Design the table that carries twelve glass vessels over a warm water bath. Datum: its centre, y to the rear.

- Vessels at x = ±70, ±210 and ±350, y = ±75, hanging through holders with a 108 mm bore.
- Each holder is 138 mm wide and has four M3 screws on a radius of 72.75 mm, at 45° to the axes. It must shift 1.5 mm each way and be locked from above, into slot nuts 8 × 12 × 4 mm with 1.5 mm corners.
- The bath's walls support the table at y = −173 and 157, and across x = 0.
- Side cheeks, 12 mm thick, at x = ±459: a 5 mm dowel at y = −115, and 6 mm shoulder screws, 16 mm under the head, at y = ±100. The bath may grow 1 mm upward.
- A hole for each half, at x = ±430, y = −108, that vents the bath and takes a thermometer.

Vessels, medium and holders weigh 190 N. The analyst looks into the bath. 120 a year.

To keep the bath in view I choose clear cast acrylic, 930 × 380 × 15 mm. Under 16 mm shoulders that thickness leaves the 1 mm of rise. But cast sheet sold as 15 mm may be up to 1.9 mm thicker or thinner, and the thicker would leave none. So each plate is measured at its four shoulder screws, and where it is over 15 mm the heads' seats are milled down to 15 mm, 12 mm wide and out to the plate's end.

The twelve openings are 112 mm: a 108 mm holder bore that shifts 1.5 mm each way needs 111. Across a row, 930 − 6 × 112 = 258 mm of plate remains. With 95 N on each row, at most 98 mm from its support, bending is 95 × 98 / (258 × 15² / 6) = 1.0 MPa, and 1.3 MPa where the sheet is only 13.1 mm thick, low enough for acrylic under lasting load.

Each slot nut floats in a pocket under the plate, 11.2 × 15.2 mm and 7 deep. That allows the shift, but the nut is too long to turn, so a driver from above is enough. The holders themselves would get in each other's way: 138 mm wide and 140 mm apart, they leave 2 mm between neighbours, and two that shift fully toward each other need 3 mm. So I ask the holders' designer to narrow them to 136.8 mm, which leaves 3.2 mm; the plate stays the same. The screw holes are 6 mm, and 8 mm of plate stays above each pocket, or 6.1 mm in the thinnest sheet. Openings and pockets are routed in one set-up from below, so they agree. The dowels locate the plate; four 7 mm holes clear the shoulder screws.

The part in build123d (millimetres):

```python
"""Vessel plate. The origin is the centre of its underside."""

import math
from build123d import *

WIDTH = 930
PITCH, ROW = 140, 75
STATIONS = [((k - 2.5) * PITCH, y) for y in (-ROW, ROW) for k in range(6)]
SIDES = (-1, 1)
DOWEL_D = 5
DOWEL_IN = 10
TABLE_D = 380
TABLE_T = 15
CHEEK_T = 12
CHEEK_X = (WIDTH - CHEEK_T) / 2
TABLE_SCREWS_Y = (-100, 100)
CHEEK_DOWEL_Y = -115
TABLE_HOLE = 7
SEAT_D, HOLDER_SHIFT = 112, 1.5  # each holder shifts each way with its screws and nuts, and is locked from above on a centring gauge
HOLDER_HOLE = 3 + 2 * HOLDER_SHIFT
HOLDER_NUT = (8, 12)
HOLDER_NUT_R = 1.5
NUT_POCKET_DEEP = 7
TABLE_VENTS = [(s * 430, -108) for s in SIDES]  # one to a zone; each also takes a thermometer
HOLDER_R = 78
HOLDER_POCKET_R = 67.5
HOLDER_SCREW_R = (HOLDER_R + HOLDER_POCKET_R) / 2
CORNER_ANGLES = (45, 135, 225, 315)
UP = (0, 0, 1)
DOWN = (0, 0, -1)
RIGHT = (1, 0, 0)
AFT = (0, 1, 0)


def site(point, out=UP):
    """A place on a face, its z pointing out of the material."""
    return Location(Plane(origin=point, x_dir=AFT if out[0] else RIGHT, z_dir=out))


def polar(radius, angle):
    return radius * math.cos(math.radians(angle)), radius * math.sin(math.radians(angle))


def sink(points, out, steps):
    """Cuts the same stepped hole at each point; steps are (diameter, depth) from the mouth down."""
    section = Wire.make_polygon([(0, 0, 0), *[(d / 2, 0, -z) for d, z in steps], *([(0, 0, -steps[-1][1])] if steps[-1][0] else [])])
    tool = Solid.revolve(Face(section), 360, Axis.Z)
    with Locations(*[site(p, out) for p in points]):
        add(tool, mode=Mode.SUBTRACT)


def drilled(points, out, d, depth, blind=False):
    sink(points, out, [(d, 0), (d, depth), *([(0, depth + 0.3 * d)] if blind else [])])


def dowelled(points, out, deep, play=0.0):
    drilled(points, out, DOWEL_D + play, deep + 1, blind=True)


def at_height(points, z):
    return [(*p, z) for p in points]


def about(centre, offsets):
    return [(centre[0] + x, centre[1] + y) for x, y in offsets]


HOLDER_SCREWS = [polar(HOLDER_SCREW_R, a) for a in CORNER_ANGLES]
TABLE_SCREWS = [(s * CHEEK_X, y) for s in SIDES for y in TABLE_SCREWS_Y]
CHEEK_DOWELS = [(s * CHEEK_X, CHEEK_DOWEL_Y) for s in SIDES]

with BuildPart() as plate:
    with BuildSketch():
        RectangleRounded(WIDTH, TABLE_D, 2)
        with Locations(*STATIONS):
            Circle(SEAT_D / 2, mode=Mode.SUBTRACT)
    extrude(amount=TABLE_T)
    play = HOLDER_SHIFT + 0.1
    with BuildSketch():
        with Locations(*STATIONS), PolarLocations(HOLDER_SCREW_R, len(CORNER_ANGLES), CORNER_ANGLES[0]):
            RectangleRounded(*[size + 2 * play for size in HOLDER_NUT], HOLDER_NUT_R + play)
    extrude(amount=NUT_POCKET_DEEP, mode=Mode.SUBTRACT)
    drilled(at_height([p for c in STATIONS for p in about(c, HOLDER_SCREWS)], TABLE_T), UP, HOLDER_HOLE, TABLE_T)
    drilled(at_height(TABLE_VENTS, TABLE_T), UP, 8, TABLE_T)
    dowelled(at_height(CHEEK_DOWELS, 0), DOWN, DOWEL_IN)
    drilled(at_height(TABLE_SCREWS, TABLE_T), UP, TABLE_HOLE, TABLE_T)

result = plate.part
```
